Therapists write down each patient's pelvis width and set it again next time. They need something to read it on, one on each side of the machine, so 100 a year.

Distances are from the pelvis mid-plane. The scale lies in a rebate of the pelvis block, 19.4 mm high and 3 mm deep, which ends at the block's side face at 88 mm. A 15 mm high channel runs along the middle of the rebate. A cable duct slides out through it, 8 mm behind the rebate's floor, and carries two ring marks. As the width goes from 320 to 390 mm, the first ring travels from 103 to 138 mm. From 390 to 460 mm the second ring travels the same stretch. The moving hip carrier comes in as far as 154 mm. The back plate is screwed to the block over the rebate and reaches out to 96 mm.

A hand may brush the free end with 20 N. It is wiped with disinfectant.

Each side moves half of the change in width, so a tick every 2.5 mm reads 5 mm of pelvis width. Fifteen ticks cover the 35 mm that either ring travels.

Each tick stands for two widths 70 mm apart, so ticks without figures would give no width to write down. The ticks therefore reach only 3 mm on either side of the slot, and figures 3 mm high are engraved beyond them at every fourth tick: 320 to 380 above the slot for the first ring, 390 to 450 below it for the second. From 390 mm on, the first ring shows at the last tick, at the strip's end or beyond it: then the lower row counts, read at the other ring, nearer the mid-plane. The figures stand upright on both sides of the machine, so left and right strips are engraved differently, 50 of each a year. The program draws the right strip, and with SIDE at -1 the left.

The rings lie behind the strip, so a slot 4 mm wide runs through the ticks and shows them. The strip is 75 mm long, from 68 to 143 mm: 20 mm lies in the block, and 11 mm stays free before the carrier at its closest. At 19 x 3 mm it fills the rebate flush and rests on the edges of the channel. It is bonded there, and the back plate shuts it in.

The free end is a cantilever. 20 N at the tip gives about 41 MPa at the first tick beside the slot, even if the engraving is taken to cross the whole width, which 7075-T6 takes without a lasting bend. The outline and slot are laser-cut. Square corners at the free end could scratch the hand that brushes it, so they are rounded to 3 mm, and the edges of both faces and of the slot are broken by 0.3 mm. The ticks, 1 mm wide, and the figures, in straight strokes 0.4 mm wide, are engraved 0.2 mm deep on the mill, so wiping does not remove them. Bare 7075 pits under disinfectants with chlorine, so the strip is anodised in its natural colour and sealed after engraving, which covers the marks too.

The model, in FreeCAD:

```python
"""Width scale. x runs outward from its inner end, which lies 68 mm from the pelvis mid-plane. The ticked face is at z = 0.
As fitted, y points up on the right strip and down on the left. Anodised after engraving."""

import FreeCAD as App
import Part
from FreeCAD import Vector

SIDE = 1  # 1 draws the right strip, -1 the left
TICK_DEPTH = 0.2
BEAM_HALF = 143
SCALE, SCALE_FROM, SCALE_WINDOW = (19, 3), 68, 4
SCALE_TICKS = [BEAM_HALF - SCALE_FROM - 5 - 2.5 * k for k in range(15)]
TICK_L, END_R, EDGE = 3, 3, 0.3  # ticks on either side of the slot; corners of the free end; broken edges
FIGURE_ROWS, ROW_Y, FIGURE_PITCH = {1: 320, -1: 390}, 7.1, 2.5  # the width at the innermost tick, above and below the slot
LEVEL, UPRIGHT = (1.8, 0.4), (0.4, 1.7)  # strokes of the figures, which are 1.8 wide and 3 high
STROKES = [(0, 1.3), (0, 0), (0, -1.3), (-0.7, 0.65), (-0.7, -0.65), (0.7, 0.65), (0.7, -0.65)]  # three level, four upright
FIGURES = ["023456", "56", "01245", "01256", "1356", "01236", "012346", "056", "0123456", "012356"]  # the strokes of 0 to 9


def engrave(shape, points, size):
    """Cut a rectangle of the given size, TICK_DEPTH deep, centred on each point of the ticked face."""
    length, width = size
    tools = [
        Part.makeBox(length, width, 2 * TICK_DEPTH, Vector(x - length / 2, y - width / 2, -TICK_DEPTH))
        for x, y in points
    ]
    return shape.cut(tools).removeSplitter()


length = BEAM_HALF - SCALE_FROM
width, thickness = SCALE
strip = Part.makeBox(length, width, thickness, Vector(0, -width / 2, -thickness))
corners = [e for e in strip.Edges if e.CenterOfMass.x > length - 0.01 and e.Length < width - 0.01]
strip = strip.makeFillet(END_R, corners)

# the duct's index rings are read through it
x0, x1, r = SCALE_TICKS[-1], SCALE_TICKS[0], SCALE_WINDOW / 2
slot = Part.Wire([
    Part.LineSegment(Vector(x0, -r, 0), Vector(x1, -r, 0)).toShape(),
    Part.Arc(Vector(x1, -r, 0), Vector(x1 + r, 0, 0), Vector(x1, r, 0)).toShape(),
    Part.LineSegment(Vector(x1, r, 0), Vector(x0, r, 0)).toShape(),
    Part.Arc(Vector(x0, r, 0), Vector(x0 - r, 0, 0), Vector(x0, -r, 0)).toShape(),
])
strip = strip.cut(Part.Face(slot).extrude(Vector(0, 0, -thickness)))

rims = [e for e in strip.Edges if abs(e.CenterOfMass.z + thickness / 2) > thickness / 2 - 0.01]
strip = strip.makeChamfer(EDGE, rims)

strip = engrave(strip, [(x, 0) for x in SCALE_TICKS], (1, SCALE_WINDOW + 2 * TICK_L))

level, upright = [], []
for row, first in FIGURE_ROWS.items():
    for step, tick in enumerate(SCALE_TICKS[::-4]):  # every fourth tick is 20 mm of pelvis width
        for place, figure in enumerate(str(first + 20 * step), -1):
            for stroke in map(int, FIGURES[int(figure)]):
                x, y = STROKES[stroke]
                (level if stroke < 3 else upright).append((tick + SIDE * (place * FIGURE_PITCH + x), SIDE * (row * ROW_Y + y)))
for points, size in ((level, LEVEL), (upright, UPRIGHT)):
    strip = engrave(strip, points, size)

result = strip
Part.show(result)
```
